This small pressure-tight housing holds a camera and tilts between the cheeks of a fork. Distances run forward along the lens from the tilt axis.
- Pivots: one from each side, 6 mm, pressed in with sealing compound, and with 8 mm shoulders stopping 14 from the lens axis. The right one is hollow for four leads, and the left one turns the housing with up to 0.45 N m.
- Fork: 32 wide inside; its base is 30 behind the tilt axis.
- Camera module: 14 across, from −11.5 to 10, with a light ring 19.5 across in front of it, up to 11. Its lens, 6.4 across, stands through the ring and reaches 16.5.
- Window: glass 24 × 2.5 from 18 to 20.5, on an O-ring of 1.2 cord pressed to 0.9.
- Retaining ring: M27 × 0.75, ending against a face at 12.
- 10 m of water; 60 a year.

Between cheeks 32 apart I can have 30 mm and still swing freely, so that is the outside. The rear corners pass 19 mm from the tilt axis, well short of the fork's base.

It is turned from 6061 bar. A 20.5 bore takes the light ring and leaves space round the module for its leads. Behind it a pocket of 14.1, 2.5 deep, centres the module, and 2.5 mm of metal closes the rear.

Both pivot holes are reamed in one pass, so they share an axis. They break through into the bore, which gives the leads their way out. A flat-bottomed recess of 12 round each hole brings the shoulder's seat to 14.

At the front a step at 17.1 carries the O-ring, which leaves 0.9 under the glass. The retaining ring stops on the shoulder at 12, so the squeeze is fixed by metal and not by feel.

The part in CadQuery (millimetres):

```python
"""Camera housing. z = 0 lies on the tilt axis."""

import cadquery as cq

TRUNNION_SEAT = 6
CAMERA_D = 30
CAMERA_Z = (-14, 19)
CAMERA_FLAT = 14
BEZEL_Z = (12, 22.5)
CAMERA_ROOM, CAMERA_THREAD, CAMERA_GLASS, MODULE_D, MODULE_Z = (20.5, -9), (27, 0.75), (24, 2.5), 14, (-11.5, 10)
SIDES = (1, -1)  # left, right


def bore(s, d, depth):
    return cq.Workplane("YZ", origin=(s * CAMERA_D / 2, 0, 0)).circle(d / 2).extrude(-s * depth)


CAMERA_SEAT = CAMERA_Z[1] + 1.5 - CAMERA_GLASS[1] - 0.9  # the step that the window's O-ring lies on

(rear, front), thread, shoulder = CAMERA_Z, CAMERA_THREAD[0], BEZEL_Z[0]
half_section = [
    (0, rear),
    (CAMERA_D / 2 - 2, rear),
    (CAMERA_D / 2, rear + 2),
    (CAMERA_D / 2, shoulder),
    ((thread - 1.1) / 2, shoulder),
    ((thread - 1.1) / 2, shoulder + 1.5),
    (thread / 2, shoulder + 1.5),
    (thread / 2, front - 0.5),
    (thread / 2 - 0.5, front),
    ((CAMERA_GLASS[0] + 0.1) / 2, front),
    ((CAMERA_GLASS[0] + 0.1) / 2, CAMERA_SEAT),
    (CAMERA_ROOM[0] / 2, CAMERA_SEAT),
    (CAMERA_ROOM[0] / 2, CAMERA_ROOM[1]),
    ((MODULE_D + 0.1) / 2, CAMERA_ROOM[1]),
    ((MODULE_D + 0.1) / 2, MODULE_Z[0]),
    (0, MODULE_Z[0]),
]
housing = cq.Workplane("XZ").polyline(half_section).close().revolve(360, (0, 0, 0), (0, 1, 0))
for s in SIDES:
    housing = housing.cut(bore(s, 12, CAMERA_D / 2 - CAMERA_FLAT))
    housing = housing.cut(bore(s, TRUNNION_SEAT, CAMERA_D / 2))

result = housing
```
